- Front door of an electrical cabinet, carrying its control buttons.
- Datum: middle of the sill, in the front plane.
- Opening: 480 mm wide, 493 mm high.
- It turns 105 degrees outward on two 6 mm pins, 212 mm right of centre and 11 mm back; a 1.6 mm washer carries it on the sill.
- A sprung pusher, 10 N, meets it 160 mm left of centre, 9 mm up, 22 mm back, and is its closed stop.
- An M5 bolt enters its left edge 369 mm up, 15 mm back; its tip stands 230.4 mm left of centre.
- Two 22 mm buttons and a lamp: 188 and 129 mm left at 401 mm up, and 188 mm left at 332 mm up.
- An opening stay turns on a 6 mm pin 55 mm right, 11 mm back; the pin is welded to the inside of the bottom flange and needs no hole.
- Hand use, oily splashes outside.
- 200 doors a year.

A flat sheet would flex under the stop button and give the pins nothing to run in. I fold 1.5 mm DC01 into a pan, 472 x 489 mm, with 22 mm sides and 19 mm top and bottom flanges. This leaves 4 mm at each side, 1.6 mm below for the washer and 2.4 mm above.

The pins run in 6.3 mm holes in the top and bottom flanges, 24 mm from the edge. The bent front corner swings on a radius of 25.5 mm, and the upright is 28 mm from the pin, so it clears by 2.5 mm.

The bottom flange has a lip turned up, 100 mm wide and 16 mm high, whose face lies 22 mm back to meet the pusher. A 7 mm hole in the left side takes the bolt, and the buttons have 22.3 mm holes.

The model, in CadQuery:

```python
"""Door, built face down: x runs to its left, y up and z back, from the middle of its lower front edge, 1.6 above the sill.
In the constants x runs to the right, and DOOR_Z, DOOR_BOLT_Z and the buttons' heights count from the floor, 176 below the sill."""

import math
import cadquery as cq

SHEET = 1.5
BEND = 2 * SHEET
SEAM = 0.3  # gap where two flanges meet
FRAME_CLEAR = 7  # for the M5 bolt, with 1 mm of play all round
DOOR_W, DOOR_Z, DOOR_H, DOOR_DEEP = 472, 177.6, 489, 22
PIVOT_IN = 11
PIVOT_ASIDE = 24
PIVOT_D = 6
PIVOT_X = DOOR_W / 2 - PIVOT_ASIDE
DOOR_BOLT_Y = 15
DOOR_BOLT_Z = 545
PUSHER_X = -160
STRIKE_W = 100
STRIKE_H = 16
BUTTON_HOLE, STOP_AT, LAMP_AT, START_AT = 22.3, (-188, 577), (-129, 577), (-188, 508)


def channel(width, height, deep, along):
    """A sheet with two flanges toward +z, its bends parallel to the axis along."""
    inside = (width, height - 2 * SHEET) if along == "X" else (width - 2 * SHEET, height)
    bends = f"|{along} and <Z"
    hollow = (
        cq.Workplane("XY", origin=(0, DOOR_H / 2, SHEET))
        .box(*inside, deep, centered=(True, True, False))
        .edges(bends)
        .fillet(BEND - SHEET)
    )
    return (
        cq.Workplane("XY", origin=(0, DOOR_H / 2, 0))
        .box(width, height, deep, centered=(True, True, False))
        .edges(bends)
        .fillet(BEND)
        .cut(hollow)
    )


x = DOOR_W / 2
door = channel(DOOR_W - 2 * BEND, DOOR_H, DOOR_DEEP - BEND, "X").union(
    channel(DOOR_W, DOOR_H - 2 * BEND, DOOR_DEEP, "Y")
)

# the side flanges reach past their bends, up to the seams
sides = (
    cq.Workplane("XY", origin=(0, DOOR_H / 2, BEND))
    .pushPoints([(-x + SHEET / 2, 0), (x - SHEET / 2, 0)])
    .rect(SHEET, DOOR_H - 2 * (SHEET + SEAM))
    .extrude(DOOR_DEEP - BEND)
)
door = door.union(sides)

# the pusher's strike
root = DOOR_DEEP - BEND
c = math.sqrt(0.5)
strike = (
    cq.Workplane("YZ", origin=(-PUSHER_X - STRIKE_W / 2, 0, 0))
    .moveTo(0, root)
    .threePointArc((BEND - BEND * c, root + BEND * c), (BEND, DOOR_DEEP))
    .lineTo(STRIKE_H, DOOR_DEEP)
    .lineTo(STRIKE_H, DOOR_DEEP - SHEET)
    .lineTo(BEND, DOOR_DEEP - SHEET)
    .threePointArc((BEND - SHEET * c, root + SHEET * c), (SHEET, root))
    .close()
    .extrude(STRIKE_W)
)
door = door.union(strike)

buttons = (
    cq.Workplane("XY")
    .pushPoints([(-u, z - DOOR_Z) for u, z in (STOP_AT, LAMP_AT, START_AT)])
    .circle(BUTTON_HOLE / 2)
    .extrude(SHEET)
)
pivots = cq.Workplane("XZ").center(-PIVOT_X, PIVOT_IN).circle((PIVOT_D + 0.3) / 2).extrude(-DOOR_H)
bolt = (
    cq.Workplane("YZ", origin=(x, 0, 0))
    .center(DOOR_BOLT_Z - DOOR_Z, DOOR_BOLT_Y)
    .circle(FRAME_CLEAR / 2)
    .extrude(-SHEET)
)

result = door.cut(buttons).cut(pivots).cut(bolt)
```
